This housing closes the rear of a hosed-down servo motor and carries its brake, rear bearing and encoder; 3,000 are needed a year. From the seam rearward and from the shaft's axis, it meets an 84 mm square body with a 76 mm bore, M4 threads at ±31.5/±31.5 and a 3 mm dowel at 26/-35.5; the 66 mm brake ends at 43 mm (three M4 evenly spaced on a 55 mm circle, one straight below the axis, lead 26.5 mm above the axis), a 35 x 11 mm bearing starts at 43.4 with a 1.7 mm wave washer behind, the encoder seats at 59 on M4 screws at ±27 across, and a flat cover closes it at 79. On top an electronics box takes M4 screws at 54 and 70.5, ±17 across, over lead openings of 13 x 28 mm at 11.5 and 9 x 18 mm at 54; the bearing load is 170 N and the brake's torque 5.3 N m.

Two chambers with a wall between them suit a die casting: one core forms the brake's room from the front, another the encoder's from the rear. Four slides shape the outside, so it needs no draft and stays flush with the square motor body. Inside, the walls are 4 mm with 1.5 degrees of draft.

The 4 mm middle wall starts at 43 mm and carries the brake. A 42 mm boss on it holds bearing and wave washer and ends at 59 mm, level with two ribbed bosses for the encoder.

Four corner columns take the M4 tie screws, which are reached from the rear through 7.8 mm holes. Their front ends stand out 3 mm as lugs, milled to 75.96 mm, and centre the housing in the 76 mm bore.

The roof thickens to 6.5 mm under the box to give its screws thread. Grooves for cord seals run round both end faces, and five bosses take the cover's M3 screws.

The model, in CadQuery:

```python
"""Rear housing.

The origin is on the shaft's axis at the seam: z runs rearward, y upward, and x to the right as seen from the rear.
SEAM_X, COVER_X and BOX_X are stations, counted from the motor's front flange face; BASE_SCREWS and LEAD_HOLES count from the front of the electronics box, at BOX_X.
"""

import math
import cadquery as cq

BODY, BODY_R = 84, 1
SEAM_X = 173
COVER_X = 252
BOX_X = 73.5
REAR_L = COVER_X - SEAM_X
SPIGOT_PLAY = 0.04
EDGE, LEAD_IN = 0.4, 0.5  # broken edges at the seams; lead-in of bores and seats
SEAM_DOWEL_AT = (26, -35.5)  # it clocks the rear housing to the stator housing
REAR_WALL, DRAFT, CAST_FILLET, CAST_STOCK = 4, 1.5, 1.2, 0.7
WALL_Z, WALL_T = 43, 4
TIE_AT, TIE_SEAT_Z, TIE_SINK_D, TIE_RELIEF, COLUMN_R = (31.5, 31.5), 10, 7.8, 5.6, 9.3
LUG_L, BRAKE_SEAT_D = 3, 66.2
REAR_BEARING, REAR_BEARING_Z = (15, 35, 11, 21.4), WALL_Z + 0.4  # 6202; it floats, and passes through the brake
WAVE_HIGH = 1.7
WAVE_SEAT_Z = REAR_BEARING_Z + REAR_BEARING[2] + WAVE_HIGH
BOSS_D, BOSS_END_Z, BOSS_HOLE_D = 42, 59, 28
ROOF_T, ROOF_PAD_W, ROOF_RAMP, COVER_BOSS_R, COVER_INSET = 6.5, 43, 5, 3.5, 35.5
COVER_SCREWS = [(0, COVER_INSET), (COVER_INSET, 12), (22, -COVER_INSET), (-22, -COVER_INSET), (-COVER_INSET, 12)]  # a straight key reaches them between and beside the two sockets that hang from the electronics box behind the cover
FACE_GROOVE = (2, 1.15)
FACE_SEAL = 80
FACE_SEAL_R = 5
STATOR_D = 76
BRAKE_CIRCLE = 55
BRAKE_ANGLES = (30, 150, 270)
BRAKE_LEAD_AT, BRAKE_LEAD_HOLE = (0, 26.5), 8  # its lead leaves by the rear face; the plug passes a hole in the bearing's wall
ENCODER_CIRCLE = 54
ENCODER_BOSS_D = 8
BASE_SCREWS = [(x, side * y) for x, y in ((34, 27), (62.5, 27), (153.5, 17), (170, 17)) for side in (-1, 1)]
SPOT_D = 9
ROOF_SPOT = 0.5
DOWEL_DEPTH = 4.5
DOWEL_HOLE = 3.1
LEAD_HOLES = [(111, 13, 28), (153.5, 9, 18)]  # place, width and length of the two ovals that the plugs pass: phases and thermistor; brake and encoder
THREADS = {3: (0.5, 2.5, 3.4), 4: (0.7, 3.3, 4.5)}
TAP_DEPTH = {"cover": 7.5, "encoder": 7.5}
DRILL_POINT, CORED_LEAD = 140, 2.6  # a lead of that diameter is cast where the encoder's two M4 holes are drilled


def corners(x, y):
    return [(-x, -y), (x, -y), (x, y), (-x, y)]


def polar(radius, angle):
    return (radius * math.cos(math.radians(angle)), radius * math.sin(math.radians(angle)))


def lean(height, angle=DRAFT):
    """How far a face that leans by angle moves over height."""
    return height * math.tan(math.radians(angle))


def turned(outline):
    """The solid that an outline of (radius, z) sweeps about z."""
    return cq.Workplane("XZ").polyline(outline).close().revolve(360, (0, 0, 0), (0, 1, 0))


def drafted(mouth, height, angle=DRAFT):
    """The solid from a face at z = 0 to height, whose sides lean inward by angle."""
    start = mouth.outerWire()
    end = start.offset2D(-lean(abs(height), angle), "intersection")[0].translate(cq.Vector(0, 0, height))
    return cq.Workplane(obj=cq.Solid.makeLoft([start, end]))


def drill_depth(size, depth):
    """Depth of the tap drill's full diameter, under a thread of that depth."""
    return depth + 2 * THREADS[size][0]


def tapped_hole(size, depth):
    """A blind tapped hole, from z = 0 downward."""
    core, floor = THREADS[size][1] / 2, -drill_depth(size, depth)
    return turned([(0, 0), (size / 2, 0), (size / 2, -depth), (core, -depth), (core, floor), (0, floor - lean(core, 90 - DRILL_POINT / 2))])


def cone(low, high, small_d, angle=DRAFT):
    """A cored hole that widens from low toward high."""
    large = small_d / 2 + lean(abs(high - low), angle)
    return turned([(0, low), (small_d / 2, low), (large, high), (0, high)])


def oval(x, low, high, width, length, angle=2 * DRAFT):
    """A cored oval hole that lies along y, and widens from low toward high."""
    return cq.Workplane("XY", origin=(x, 0, low)).slot2D(length, width, 90).extrude(high - low, taper=-angle)


def cast_boss(diameter, low, high):
    """A drafted boss that stands on a floor at low, with a fillet at its root."""
    root = diameter / 2 + lean(high - low, 2 * DRAFT)
    half = (
        cq.Sketch()
        .polygon([(0, low - 1), (root + 1.3, low - 1), (root + 1.3, low), (root, low), (diameter / 2, high), (0, high), (0, low - 1)])
        .vertices(cq.selectors.NearestToPointSelector((root, low, 0)))
        .fillet(1)
    )
    return cq.Workplane("XZ").placeSketch(half).revolve(360, (0, 0, 0), (0, 1, 0))


def seal_groove(length, width, radius, groove):
    """The groove for a cord that runs round a rectangle, from z = 0 downward."""
    outer = cq.Workplane("XY").rect(length + groove[0], width + groove[0]).extrude(-groove[1]).edges("|Z").fillet(radius + groove[0] / 2)
    inner = cq.Workplane("XY").rect(length - groove[0], width - groove[0]).extrude(-groove[1]).edges("|Z").fillet(radius - groove[0] / 2)
    return outer.cut(inner)


def roof_plane(first_x):
    """The roof of a motor housing whose origin is at that station, in the box's x and y."""
    return cq.Plane(origin=(0, BODY / 2, BOX_X - first_x), xDir=(0, 0, 1), normal=(0, 1, 0))


def on_rear_housing(places):
    return [p for p in places if BOX_X + p[0] > SEAM_X]


BRAKE_SCREWS = [polar(BRAKE_CIRCLE / 2, angle) for angle in BRAKE_ANGLES]
ENCODER_SCREWS = [(-ENCODER_CIRCLE / 2, 0), (ENCODER_CIRCLE / 2, 0)]
LUG_D = STATOR_D - SPIGOT_PLAY


def brake_chamber():
    """What the front core of the rear housing's die forms."""
    mouth = (
        cq.Sketch()
        .rect(BODY - 2 * REAR_WALL, BODY - 2 * REAR_WALL)
        .parray(math.hypot(*TIE_AT), 45, 360, 4)
        .circle(COLUMN_R, mode="s")
        .reset()
        .clean()
        .faces()
        .val()
    )
    mouth = mouth.fillet2D(3, mouth.Vertices())
    room = cq.Workplane("XY").add(mouth).extrude(WALL_Z - CAST_STOCK, taper=DRAFT).faces(">Z").edges().fillet(CAST_FILLET)
    room = room.union(drafted(mouth, -LUG_L, -DRAFT))
    room = room.union(cone(WAVE_SEAT_Z - CAST_STOCK, WALL_Z - CAST_STOCK, REAR_BEARING[1] - 2 * CAST_STOCK - 0.2))
    room = room.union(cone(BOSS_END_Z + CAST_STOCK, WAVE_SEAT_Z - CAST_STOCK, BOSS_HOLE_D, 2 * DRAFT))
    # the tie screws' holes run on into the corners, and core them out
    width = THREADS[4][2] + 2 * lean(TIE_SEAT_Z + LUG_L, 2)
    reliefs = (
        cq.Workplane("XY", origin=(0, 0, -LUG_L))
        .polarArray(math.hypot(*TIE_AT) + TIE_RELIEF / 2, 45, 360, 4)
        .slot2D(TIE_RELIEF + width, width)
        .extrude(TIE_SEAT_Z + LUG_L, taper=2)
    )
    return room.union(reliefs)


def encoder_chamber():
    """What the rear core of the rear housing's die forms."""
    inside, floor = BODY / 2 - REAR_WALL, WALL_Z + WALL_T
    sketch = cq.Sketch().rect(2 * inside, 2 * inside)
    for x, y in COVER_SCREWS:  # each boss is tied to its wall
        toward = 90 * round(math.atan2(y, x) / (math.pi / 2))
        dx, dy = polar(5, toward)
        sketch = sketch.push([(x + dx, y + dy)]).slot(10, 2 * COVER_BOSS_R, toward, mode="s").reset()
    pad, ramp = ROOF_PAD_W / 2, ROOF_PAD_W / 2 + ROOF_RAMP  # the roof is thicker where the box is screwed to it
    sketch = sketch.polygon(
        [(-ramp, inside), (-pad, BODY / 2 - ROOF_T), (pad, BODY / 2 - ROOF_T), (ramp, inside), (-ramp, inside)], mode="s"
    )
    mouth = sketch.clean().faces().val()
    mouth = mouth.fillet2D(2.2, [v for v in mouth.Vertices() if max(abs(v.X), abs(v.Y)) > inside - 0.01 or v.Y > BODY / 2 - ROOF_T - 0.01])
    room = drafted(mouth, floor - REAR_L).translate((0, 0, REAR_L)).faces("<Z").edges().fillet(1)
    room = room.cut(cast_boss(BOSS_D, floor, BOSS_END_Z))
    # ribs out to the bosses of the encoder's screws
    spread = 2 * lean(BOSS_END_Z - floor, 2 * DRAFT)
    ribs = (
        cq.Workplane("XY", origin=(0, 0, floor))
        .rect(ENCODER_CIRCLE + spread, REAR_WALL - 1 + spread)
        .extrude(BOSS_END_Z - floor, taper=2 * DRAFT)
    )
    room = room.cut(ribs)
    room = room.union(cone(WALL_Z - CAST_STOCK, floor + CAST_FILLET, BRAKE_LEAD_HOLE, 2 * DRAFT).translate((*BRAKE_LEAD_AT, 0)))
    for x, y in ENCODER_SCREWS:
        room = room.cut(cast_boss(ENCODER_BOSS_D, floor, BOSS_END_Z).translate((x, y, 0)))
        room = room.union(cone(BOSS_END_Z - TAP_DEPTH["encoder"] - 0.5, BOSS_END_Z, CORED_LEAD, 2).translate((x, y, 0)))
    for x, y in corners(*TIE_AT):
        room = room.union(cone(TIE_SEAT_Z, floor + CAST_FILLET, TIE_SINK_D, 1.2).translate((x, y, 0)))
    return room


def lead_holes():
    """The two cored holes in the rear housing's roof."""
    roof = roof_plane(SEAM_X).location
    return [
        cq.Workplane(obj=oval(x, -depth, 0, width, length).val().moved(roof))
        for (x, width, length), depth in zip(LEAD_HOLES, (ROOF_T + 1.5, ROOF_T + COVER_BOSS_R + 2.5))
    ]


def rear_housing_outside():
    """The square body and the four lugs that make its spigot."""
    lugs = (
        cq.Workplane("XY")
        .pushPoints(corners(*TIE_AT))
        .circle(COLUMN_R)
        .extrude(-LUG_L)
        .intersect(turned([(0, 0), (LUG_D / 2, 0), (LUG_D / 2, EDGE - LUG_L), (LUG_D / 2 - EDGE, -LUG_L), (0, -LUG_L)]))
    )
    body = (
        cq.Workplane("XY")
        .rect(BODY, BODY)
        .extrude(REAR_L)
        .edges("|Z")
        .fillet(BODY_R)
        .faces("<Z or >Z")
        .edges()
        .chamfer(EDGE)
    )
    return body.union(lugs)


housing = rear_housing_outside().cut(brake_chamber()).cut(encoder_chamber())
for hole in lead_holes():
    housing = housing.cut(hole)

# the seat that centres the brake, and the bearing's bore with its lead-in
bore_r = REAR_BEARING[1] / 2
housing = housing.cut(
    turned(
        [
            (0, WALL_Z - 2 * CAST_STOCK),
            (BRAKE_SEAT_D / 2, WALL_Z - 2 * CAST_STOCK),
            (BRAKE_SEAT_D / 2, WALL_Z),
            (bore_r + LEAD_IN, WALL_Z),
            (bore_r, WALL_Z + LEAD_IN),
            (bore_r, WAVE_SEAT_Z),
            (0, WAVE_SEAT_Z),
        ]
    )
)
housing = housing.cut(
    cq.Workplane("XY", origin=(0, 0, WALL_Z)).pushPoints(BRAKE_SCREWS).circle(THREADS[4][2] / 2).extrude(WALL_T)
)

for z in (FACE_GROOVE[1], REAR_L):
    housing = housing.cut(seal_groove(FACE_SEAL, FACE_SEAL, FACE_SEAL_R, FACE_GROOVE).translate((0, 0, z)))
housing = housing.cut(cq.Workplane("XY").pushPoints([SEAM_DOWEL_AT]).circle(DOWEL_HOLE / 2).extrude(DOWEL_DEPTH))
for x, y in COVER_SCREWS:
    housing = housing.cut(tapped_hole(3, TAP_DEPTH["cover"]).translate((x, y, REAR_L)))
for x, y in ENCODER_SCREWS:
    housing = housing.cut(tapped_hole(4, TAP_DEPTH["encoder"]).translate((x, y, BOSS_END_Z)))

result = (
    cq.Workplane(roof_plane(SEAM_X), obj=housing.val())
    .pushPoints(on_rear_housing(BASE_SCREWS))
    .cboreHole(4, SPOT_D, ROOF_SPOT, ROOF_T + 2)  # M4, tapped through
)
```
